- Stops a robot's vertical tool shaft if it overruns the top of its stroke.
- Datum: the lower face of the nut that guides the shaft, measured downward. The face is 36 mm across and turns with the shaft.
- Shaft: 16 mm, sliding through the middle.
- A steel collar on the shaft, 30 mm across, rises towards the nut. At the top of the stroke it is 28 mm below the datum.
- The shaft can rise only 14.5 mm further before its upper end hits a cover.
- Normal moves must not touch this part.
- A cover with a 38 mm hole surrounds it near its lower end.
- Worst case: 1.1 m/s, with about 10 J in the load and the turning drive.
- 5 to 40 °C, light oil. One per robot, 200 a year.

The stop has to take 10 J in a few millimetres, again and again, without a spring's extra parts. A sleeve of polyurethane (TPU), 90 Shore A, suits that and tolerates oil. It is turned and bored from standard spring tube, 32 mm outside with a 13.5 mm bore, and glued to the nut.

Length is a compromise. At 20 mm, it stays 8 mm clear of the collar at the top of the stroke and leaves 14.5 - 8 = 6.5 mm to compress. A shorter sleeve would use up more of that travel before it touched.

The outside is 30 mm, the same as the collar, so nearly the whole end face takes the load and 4 mm remains to the cover's hole. The 17 mm bore clears the shaft by 0.5 mm all round.

I estimate 5.3 mm of compression at full speed, which is 27% of its length. That leaves little margin and must be tested.

CAD program (CadQuery, mm):

```python
"""Lower bumper. z = 0 is its free lower end; its top, z = 20, is glued to the nut's lower face, the datum."""

import cadquery as cq

BUMPER = (17, 30)
LOWER_BUMPER_T = 20


def sleeve(bore, outside, z0, z1):
    return (
        cq.Workplane("XY", origin=(0, 0, z0))
        .circle(outside / 2)
        .circle(bore / 2)
        .extrude(z1 - z0)
    )


result = sleeve(*BUMPER, 0, LOWER_BUMPER_T)
```
